The front of a driverless pallet truck's welded chassis has to be closed between two side walls, whose inner faces are 706 mm apart and whose front ends stand 31 mm ahead of the steering axis, while the drive wheel sweeps a circle of 120 mm radius about that axis. The same piece carries the bumper on two M8 screws, 132 to each side, 88 above the floor and 132 ahead of the axis, a sensor hood on four M5 screws, 61 to each side at heights of 131 and 149, and lets an M12 cable plug through 100 to the right at height 88. Two castor shelves, 150 to 175 above the floor, are welded to its inside, it must stay 40 clear of the floor and take knocks from the bumper at walking pace, and 300 are needed a year.

The piece must wrap round the wheel's circle and reach both walls. I bend it in one strip from 8 mm S235, laser-cut, with four bends of 12 mm inside radius. That leaves no welded corners where the bumper pushes.

The bumper's seat puts the outer face 132 ahead of the axis. With 8 mm of metal the inner face is at 124, so the wheel passes with 4 mm to spare. From the flat front the strip slants back and then runs 47 mm along the inside of each side wall, which gives the welds their length.

It stands from 45 to 170 above the floor. The top 20 mm back the edges of the castor shelves. The bumper screws get 9 mm holes, the plug an 18 mm hole, and the hood's M5 threads are cut straight into the plate, where 8 mm is enough depth without weld nuts.

The model, in build123d:

```python
"""Nose. x = 0 is the truck's middle and z = 0 the floor; the front looks to -y, and the steering axis stands at y = -394."""

from build123d import *

def mirrored(points):
    """The points, then their images across x = 0 in reverse order."""
    return [*points, *[(-x, *rest) for x, *rest in reversed(points)]]


def corners(width, height, centre=(0, 0)):
    return [(centre[0] + sx * width / 2, centre[1] + sy * height / 2) for sx in SIDES for sy in SIDES]


CLEAR = {3: 3.4, 4: 4.5, 5: 5.5, 6: 6.6, 8: 9, 10: 11, 12: 13.5, 16: 17.5}  # ISO 273 medium
SIDES = (1, -1)  # right, left
HALF_WIDTH, WALL_T = 365, 12
INSIDE = HALF_WIDTH - WALL_T
SILL_Z = 45
NOSE_Y, NOSE_T, NOSE_TOP = -526, 8, 170
NOSE_PATH = [(156, NOSE_Y), (INSIDE, -442), (INSIDE, -378)]
NOSE_CABLE_X, CABLE_HOLE = 100, 18  # an M12 plug passes
BUMPER_LUG_X = 132
BUMPER_LUG_Z = 88
HOOD_SCREWS = corners(122, 18, (0, 140))


def outline(points, plane=Plane.XY):
    """A polygon; a third number rounds that corner."""
    with BuildSketch() as shape:
        with BuildLine():
            Polyline(*[p[:2] for p in points], close=True)
        make_face()
        for x, y, radius in (p for p in points if len(p) == 3 and p[2]):
            fillet(shape.vertices().sort_by_distance((x, y, 0))[0], radius)
    face = shape.face()
    return plane * (face if face.normal_at().Z > 0 else -face)


def folded(path, thickness, radius):
    """Section of a bent strip: one face follows the path, the metal lies to its left. radius: inside the bends, unless a point gives its own."""
    points = [Vector(p[:2]) for p in path]
    ways = [(b - a).normalized() for a, b in zip(points, points[1:])]
    near, far = [], []
    for given, point, before, after in zip(path, points, [ways[0], *ways], [*ways, ways[-1]]):
        across = point + Vector(-(before + after).Y, (before + after).X) * (thickness / (1 + before.dot(after)))
        turn, r = before.cross(after).Z, given[2] if len(given) == 3 else radius
        radii = (0, 0) if abs(turn) < 1e-6 else (r + thickness, r) if turn > 0 else (r, r + thickness)
        near.append((point.X, point.Y, radii[0]))
        far.append((across.X, across.Y, radii[1]))
    return outline(near + far[::-1])


def drill(diameter, depth, places):
    """Holes that enter at each place and run against its z."""
    with Locations(*places):
        Cylinder(diameter / 2, depth, align=(Align.CENTER, Align.CENTER, Align.MAX), mode=Mode.SUBTRACT)


X, Y, Z = Vector(1, 0, 0), Vector(0, 1, 0), Vector(0, 0, 1)


def at(x, y, z, way=Z):
    """A place whose z points that way."""
    return Location(Plane((x, y, z), x_dir=Y if abs(way.X) > 0.999 else X - way * way.X, z_dir=way))


def flat(z):
    """For a piece sketched in (x, y): its underside lies at z."""
    return Pos(0, 0, z)


with BuildPart() as nose:
    extrude(flat(SILL_Z) * folded(mirrored(NOSE_PATH[::-1])[::-1], NOSE_T, 12), NOSE_TOP - SILL_Z)
    drill(CLEAR[8], NOSE_T, [at(side * BUMPER_LUG_X, NOSE_Y, BUMPER_LUG_Z, -Y) for side in SIDES])
    drill(CABLE_HOLE, NOSE_T, [at(NOSE_CABLE_X, NOSE_Y, BUMPER_LUG_Z, -Y)])
    drill(5, NOSE_T, [at(x, NOSE_Y, z, -Y) for x, z in HOOD_SCREWS])

result = nose.part
```
